People lift a wafer box by a handle on each side wall, with up to 80 N upwards on each; this is the right one, 30,000 a year, washed at 60 °C and dried at 70 °C. Measured from the point on the wall at mid-height beside the wafers' axis, two rails run from 78 mm ahead to 30 mm behind, 54.9 mm above and below that point at the wall, each closing in by 6.3° to the front and leaning inwards at 45° over whatever lies between them; a catch 4.6 mm long and 5.8 mm high, 73 mm ahead and 27 mm below, stands 3.5 mm out and is ramped on its rear side. Lengthwise ribs on the wall between the rails stand 0.6 mm out. No screw may pierce the wall, and there is room for 76 mm outwards.

Rails that close in to the front call for a wedge: a 3 mm plate with 45° edges slides forward until it fits, with about 0.1 mm to each rail. Injection moulded PC is tough enough for the grip and springy enough for the catch.

- **Lock:** the lower front corner is cut back by 5 mm from its rail for 45 mm. It has to spring 2.8 mm over the catch, which drops into a 5 x 7 mm hole; a hook in that hole frees it again. The rail leans 4 mm over the plate's edge, so the cut clears it by 1 mm. With an edge cut back by only 2.5°, the rail's front end would stop the corner after about 1.8 mm, 1 mm short of the catch's top. A 3 mm radius in the cut's inside corner spares the PC a sharp notch where it bends.
- **Lift:** 80 N acting 44.5 mm out gives 3.6 N m. Over the 102 mm between the rails, that pulls the lower edge off the wall with 35 N. The free corner is estimated to rise 1.7 mm, which leaves 1.1 mm of catch, still to be tested, since the rail no longer stops the corner.
- **Grip:** it stands 51.5 mm out and leaves about 34 mm of depth and 86 mm of length for the fingers.
- **Coring:** a solid grip 14 mm deep would sink as it cools. Slots, a scoop and grooves leave ribs and skins of mostly 2.6 to 4 mm.

The model, in build123d:

```python
"""Right handle. The origin is the point on the wall that the brief measures from; X runs to the rear, Y up and Z outwards."""

from functools import cache
from math import radians, tan
from build123d import *

DRAFT = 0.6
SLOPE = tan(radians(DRAFT))
CUT = Mode.SUBTRACT
HANDLE_HALF = 54
HANDLE_WEDGE = 6.3
PLATE, PLATE_Z, PLATE_T = (-86, 35), 0.7, 3
BUTTON, BUTTON_PAD, BUTTON_HOLE = (-73, -27), (12, 14, 3), (5, 7)
FREE_CORNER, FREE_DEPTH = 45, 5  # the lower front corner is cut back so far and so deep, clear of the leaning rail
GRIP, GRIP_R, GRIP_H = (-83, 31), (22, 24), 51.5  # seen from above: front and rear, their radii, height
GRIP_LINE, GRIP_BENDS = [(-92, 19), (-61, 19), (-1, -28), (40, -28)], (22, 60)  # its middle line, seen from the side
GRIP_SPAN, GRIP_EDGES, GRIP_D, GRIP_LEG = (-19.5, 17), (8, 6), 14, 9  # lower and upper edge, their radii; depth, and that of the front leg
GRIP_WALL, GRIP_SKIRT, GRIP_RIBS = 2.6, 4, (-17, -7, 0, 7, 15.5)
GRIP_CROSS, SCOOP_END, SCOOP_R = -42.5, 12, 10  # the five ribs run up to a cross rib; behind it two go on as the lips of a scoop
PLATE_TOP = Plane((0, 0, PLATE_Z + PLATE_T), (1, 0, 0), (0, SLOPE, 1))


def polygon(points):
    """A face; a third number rounds that corner."""
    with BuildSketch() as s:
        Polygon(*[at[:2] for at in points], align=None)
        for x, y, r in (at for at in points if len(at) == 3):
            fillet(s.vertices().sort_by_distance((x, y, 0))[0], r)
    return s.face()


def prism(points, plane, amount, taper=0, both=False):
    """A polygon on a plane, extruded along that plane's normal."""
    with BuildPart() as p:
        with BuildSketch(plane):
            add(polygon(points))
        extrude(amount=amount, dir=plane.z_dir, taper=taper, both=both)
    return p.part


def rib(a, b, thick, z0, z1):
    """A drafted wall from a to b, with its root at z0."""
    a, b = Vector(a), Vector(b)
    with BuildPart() as p:
        with BuildSketch(Plane((a + b) / 2 + Vector(0, 0, z0), b - a, (0, 0, z1 - z0))):
            Rectangle((b - a).length, thick)
        extrude(amount=abs(z1 - z0), taper=DRAFT)
    return p.part


def grip_band(low, high, taper=DRAFT):
    """A strip that follows the grip's S curve, between two heights over its middle line, which hold half way out from the plate."""
    grow = GRIP_H / 2 * tan(radians(taper))
    with BuildPart() as p:
        with BuildSketch(Plane.XY.offset(PLATE_Z + 1)):
            with BuildLine():
                for h in (low - grow, high + grow):
                    FilletPolyline(*[(x, y + h) for x, y in GRIP_LINE], radius=GRIP_BENDS)
                for x, y in (GRIP_LINE[0], GRIP_LINE[-1]):
                    Line((x, y + low - grow), (x, y + high + grow))
            make_face()
        extrude(amount=GRIP_H, dir=(0, 0, 1), taper=taper)
    return p.part


def grip_arch(inset, taper=0):
    """The grip seen from above, so far inside its outside at the height of its rear end. With a taper it narrows upward."""
    start = -2 * HANDLE_HALF
    inset -= (GRIP_LINE[-1][1] - start) * tan(radians(taper))
    front, rear, crown = GRIP[0] + max(inset + GRIP_LEG - GRIP_D, min(inset, 0)), GRIP[1] - inset, GRIP_H - inset
    section = [(front - 1, -5), (rear + 1, -5), (rear - 2, crown, GRIP_R[1] - inset), (front + 3, crown, GRIP_R[0] - inset / 2)]
    with BuildPart() as p:
        with BuildSketch(Plane.XZ.offset(-start)):
            add(polygon(section))
        extrude(amount=-2 * start, dir=(0, 1, 0), taper=taper)
    return p.part


def finger_room():
    return grip_arch(GRIP_D, -DRAFT)


def scoop_side(grow):
    """The scoop seen from above; grown by a wall, it is drafted both ways for the slides."""
    front, rear, floor = GRIP_CROSS + GRIP_WALL / 2 - grow, SCOOP_END + grow, GRIP_H - GRIP_D + GRIP_WALL - grow
    section = [(front, floor, 4 + grow), (rear, floor, SCOOP_R + grow), (rear + 0.5, GRIP_H + 5), (front - 0.5, GRIP_H + 5)]
    return prism(section, Plane.XZ.offset(-GRIP_LINE[-1][1]), HANDLE_HALF, taper=DRAFT if grow else 0, both=True)


def grip_side(side, start, inset):
    """All above (side 1) or below the grip's rear, from so far off its middle line, and so far inside its outside."""
    with BuildPart() as p:
        add(grip_arch(inset, -side * DRAFT) & grip_band(*sorted((side * start, side * 3 * HANDLE_HALF)), 0))
        split(bisect_by=Plane((GRIP_CROSS + GRIP_WALL / 2, 0, 0), z_dir=(1, side * SLOPE, 0)))
        split(bisect_by=Plane((0, 0, PLATE_Z + PLATE_T + 2), z_dir=(0, side * SLOPE, 1)))
    return p.part


def grip_groove(side, grow=0):
    """It cores the grip's rear from above (side 1) or below, between skirt and web and round the scoop."""
    lip = GRIP_RIBS[3] + GRIP_WALL / 2 - grow
    with BuildPart() as p:
        add(grip_side(side, GRIP_WALL / 2 - grow, GRIP_SKIRT - grow))
        add([grip_arch(GRIP_D - GRIP_WALL - 0.5 + grow, side * DRAFT), scoop_side(GRIP_WALL - grow) & grip_band(-lip, lip, 0)], mode=CUT)
        if not grow:
            floor = [e for f in p.faces() if f.normal_at().Y * side < -0.5 for e in f.edges()]
            fillet([e for e in floor if floor.count(e) == 1], 1.2)
    return p.part


def button_hole():
    (x, y), (long, wide) = BUTTON, BUTTON_HOLE
    return rib((x - long / 2, y), (x + long / 2, y), wide, PLATE_Z, PLATE_Z + PLATE_T + BUTTON_PAD[2])


@cache
def make_right_handle():
    top, half = PLATE_Z + PLATE_T, GRIP_WALL / 2
    with BuildPart() as slots:
        add([grip_band(a + half, b - half, -DRAFT) for a, b in zip(GRIP_RIBS, GRIP_RIBS[1:])])
        split(bisect_by=Plane((GRIP_CROSS - half, 0, GRIP_H), z_dir=(-1, 0, SLOPE)))
        add(grip_arch(GRIP_D - GRIP_WALL, -DRAFT), mode=CUT)
        fillet([e for e in slots.edges(Select.NEW) if e.bounding_box().size.Z > GRIP_H / 3], 1)
    with BuildPart() as scoop:
        add(scoop_side(0))
        add(grip_band(GRIP_RIBS[1] + half, GRIP_RIBS[3] - half, -DRAFT), mode=Mode.INTERSECT)
        fillet([e for e in scoop.edges().group_by(Axis.Z)[0] if e.bounding_box().size.X > 1], 1.2)
    with BuildPart() as grip:
        add(grip_band(*GRIP_SPAN) & grip_arch(0))
        for end, r in zip((0, -1), GRIP_EDGES):  # each fillet runs on round both legs
            crown = grip.faces().filter_by(Plane.XY).sort_by(Axis.Z)[-1]
            fillet(crown.edges().filter_by(lambda e: e.length > 40 and e.bounding_box().size.X > 1).sort_by(Axis.Y)[end], r)
        add([slots.part, scoop.part, finger_room(), grip_groove(1), grip_groove(-1)], mode=CUT)
    with BuildPart() as p:
        add(rib((PLATE[0], 0), (PLATE[1], 0), 3 * HANDLE_HALF, PLATE_Z, top + 1))
        split(bisect_by=PLATE_TOP, keep=Keep.BOTTOM)
        edges = [Plane((0, s * HANDLE_HALF, PLATE_Z), z_dir=Vector(0, s, 1).rotate(Axis.Z, s * HANDLE_WEDGE)) for s in (1, -1)]
        for edge in edges:  # dovetail edges
            split(bisect_by=edge, keep=Keep.BOTTOM)
        front, rear = PLATE[0] - 5, PLATE[0] + FREE_CORNER
        free = [(front, -5), (rear, -5), (rear, FREE_DEPTH, 3), (front, FREE_DEPTH)]  # along the lower edge, and in from it
        add(Pos(0, -HANDLE_HALF) * Rot(0, 0, -HANDLE_WEDGE) * prism(free, Plane.XY, top + 2, -DRAFT), mode=CUT)
        (x, y), (long, wide, high) = BUTTON, BUTTON_PAD  # a hook in its hole lifts the corner off the catch
        add([grip.part, rib((x - long / 2, y), (x + long / 2, y), wide, top - 1, top + high)])
        plate = p.faces().filter_by(PLATE_TOP).sort_by(SortBy.AREA)[-1]
        fillet([e for foot in plate.inner_wires() for e in foot.edges()], 1)
        add(button_hole(), mode=CUT)
    return p.part


result = make_right_handle()
```
